- Joint between a breaker's toggle and the carrier of its middle contact arm; the toggle opens and closes all three poles through it.
- Widths are about the pole's middle.
- Carrier: a folded steel fork 15.4 mm wide outside, with 5.1 mm holes. It must turn freely on the part.
- Contact arm: 12 mm thick, inside the fork. Its 6 mm wide slot rides over the part, and the slot's end strikes it when a fault throws the arm open.
- Two toggle links: 2 mm steel, one outside each cheek of the fork, with 3.6 mm holes. They must stay on for good without pinching the fork.
- Load with the contacts shut: about 190 N (estimate), shared by the two links.
- Dry, inside a closed case. 2,000 a year.

The links have to be held tight while the fork between them stays free, so the pin has shoulders. Its 5 mm middle is 15.8 mm long. When the ends are spun over, the links stop there and leave the 15.4 mm fork 0.4 mm of side play. A plain pin riveted over the links would clamp the fork.

The 5 mm diameter turns in the fork's 5.1 mm holes and leaves 1 mm in the arm's slot. Tenons of 3.6 mm pass the links. Each carries half the load: 95 N / 10.2 mm² = 9 MPa in shear. The fork's cheeks lie only 0.2 mm from the links, so that load hardly bends the pin. The arm's blow in a fault is to be tested.

The tenons are spun over to heads of 5.4 mm diameter and 0.8 mm height, which calls for a soft steel: C10C. They must not be pressed flat in one stroke: that takes about 23 mm² × 600 MPa = 14 kN, or 700 MPa in the 5 mm middle, which would shorten and swell until the fork jams. The rivet is turned from bar, which gives square shoulders, and zinc plated before it is set.

CAD program (FreeCAD, mm):

```python
"""Lower link rivet."""

import FreeCAD as App
import Part
from FreeCAD import Vector

PLAY = 0.2  # of pins and plates that move on cut or moulded faces
ARM_T = 12
CARRIER_T = 1.5
CARRIER_W = ARM_T + 2 * PLAY + 2 * CARRIER_T
TOGGLE_T = 2
PIVOT_D = 5
PIN_D = 4
IMPACT_D, TENON_HEAD, TENON_HEAD_H = 6, 1.5, 0.8  # a spun head is 1.5 tenons across
TENONS = {PIN_D: 3, PIVOT_D: 3.6, IMPACT_D: 4.5}  # of the shoulder rivets
LOWER_GAP = CARRIER_W + 2 * PLAY


def spaced(count, pitch):
    return [(k - (count - 1) / 2) * pitch for k in range(count)]


def cylinder(radius, height, z=0):
    """A cylinder along z, centred at height z."""
    return Part.makeCylinder(radius, height, Vector(0, 0, z - height / 2))


d = PIVOT_D
gap = LOWER_GAP
sheet = TOGGLE_T
head = TENON_HEAD

tenon = TENONS[d] / 2
rivet = cylinder(d / 2, gap)
heads = [cylinder(head * tenon, TENON_HEAD_H, z) for z in spaced(2, gap + 2 * sheet + TENON_HEAD_H)]
rivet = rivet.multiFuse([cylinder(tenon, gap + 2 * sheet)] + heads).removeSplitter()

result = rivet
Part.show(result)
```
